- Job: a cross passage through the bow of a 6 m welded aluminium boat, in which an electric thruster pushes water sideways.
- Datum: the tunnel's axis, level and athwartships, at the boat's centreline.
- Hull: two 5 mm bottom plates, partly rolled here, to a radius of 970 mm. Their outer faces cross the axis about 218 mm to each side. Each plate's outward normal lies about 50° off the axis, leaning forward and down.
- Thruster: a pod with a 133 mm propeller gives 300 N along the axis. It hangs from above on two M8 screws, 22 mm to either side of the centreline, with its lead between them. A saddle gasket comes with it, and lies between pod and bore round all three holes.
- The joint to the hull must be watertight for good.
- Salt water inside, dry bilge outside.
- 20 a year.

The hull is welded aluminium, so the tunnel is a weldable 6061-T6 tube, sawn to length. A 150 mm outside diameter with a 5 mm wall leaves a 140 mm bore: 3.5 mm round the propeller's tips. The wall matches the 5 mm bottom plates, so both sides of the seam heat alike.

Each end is sawn in one slanting cut, parallel to the hull plate where the axis meets it. The rolled plate curves away from this flat cut, so the end stands 1 to 5 mm proud of its outer face. That gives the weld an edge all round, and no hand fitting is needed.

Two 9 mm holes through the top wall take the pod's M8 screws, and an 18 mm hole between them passes the lead. The screws draw the pod's gasket up against the bore, which seals all three holes from the bilge; the screws are also set in sealant. The lower wall stays whole. The 300 N thrust is small for this wall; welding and corrosion set the thickness.

The part in FreeCAD (millimetres):

```python
"""Bow tunnel."""

import math
import FreeCAD as App
import Part
from FreeCAD import Vector

Y = Vector(0, 1, 0)
Z = Vector(0, 0, 1)
SIDES = (-1, 1)  # port, starboard
CLEAR = {3: 3.4, 4: 4.5, 5: 5.5, 6: 6.6, 8: 9, 10: 11, 12: 13.5, 14: 15.5, 22: 22.5}  # ISO 273, but 22 is for panel fittings
BOTTOM_T = 5
KEEL_Z, DEADRISE = 1444, 20
KEEL = [(5900, KEEL_Z), (1700, KEEL_Z), (1000, 1520), (560, 1775), (325, 2060), (130, 2460)]
KEEL_ROLLS = [3650, 970, 950, 2050]  # radii across the rulings
BOTTOM_RULING = Vector(1.05, 1, math.tan(math.radians(DEADRISE)))
TUNNEL_X, TUNNEL_Z, TUNNEL_D, TUNNEL_WALL = 1025, 1710, 150, 5
BOW_POD_SCREWS = (-22, 22)


def rod(at, way, d, length):
    return Part.makeCylinder(d / 2, length, Vector(at), way)


def square_to_ruling(v):
    """The part of v that is square to the bottom's rulings."""
    return v - BOTTOM_RULING * (v.dot(BOTTOM_RULING) / BOTTOM_RULING.dot(BOTTOM_RULING))


def at_tunnel():
    """Where the tunnel's axis leaves the starboard bottom, and the normal there."""
    # The axis leaves through the roll at the keel's third point
    a, b, c = [square_to_ruling(Vector(x, 0, z)) for x, z in KEEL[1:4]]
    radius = KEEL_ROLLS[1]
    half_turn = (b - a).getAngle(c - b) / 2
    inward = (a - b).normalize() + (c - b).normalize()
    centre = b + inward.normalize() * (radius / math.cos(half_turn))

    start = Vector(TUNNEL_X, 0, TUNNEL_Z)
    q = square_to_ruling(start) - centre
    u = square_to_ruling(Y)
    qu, uu = q.dot(u), u.dot(u)
    y = (-qu + math.sqrt(qu**2 - uu * (q.dot(q) - radius**2))) / uu
    return start + Y * y, (q + u * y).normalize()


def flip(v, side):
    return Vector(v.x, side * v.y, v.z)


def tunnel_end():
    """The plane on which the tunnel's starboard end is sawn, about the tunnel's middle."""
    point, normal = at_tunnel()
    return Y * (point.y + (BOTTOM_T + 1) / normal.y), normal


tunnel = rod((0, -400, 0), Y, TUNNEL_D, 800)
tunnel = tunnel.cut(rod((0, -400, 0), Y, TUNNEL_D - 2 * TUNNEL_WALL, 800))
origin, normal = tunnel_end()
for s in SIDES:
    tunnel = tunnel.cut(rod(flip(origin, s), flip(normal, s), 1000, 1000))
for y in BOW_POD_SCREWS:
    tunnel = tunnel.cut(rod((0, y, 0), Z, CLEAR[8], TUNNEL_D))
tunnel = tunnel.cut(rod((0, 0, 0), Z, 18, TUNNEL_D))

result = tunnel
Part.show(result)
```
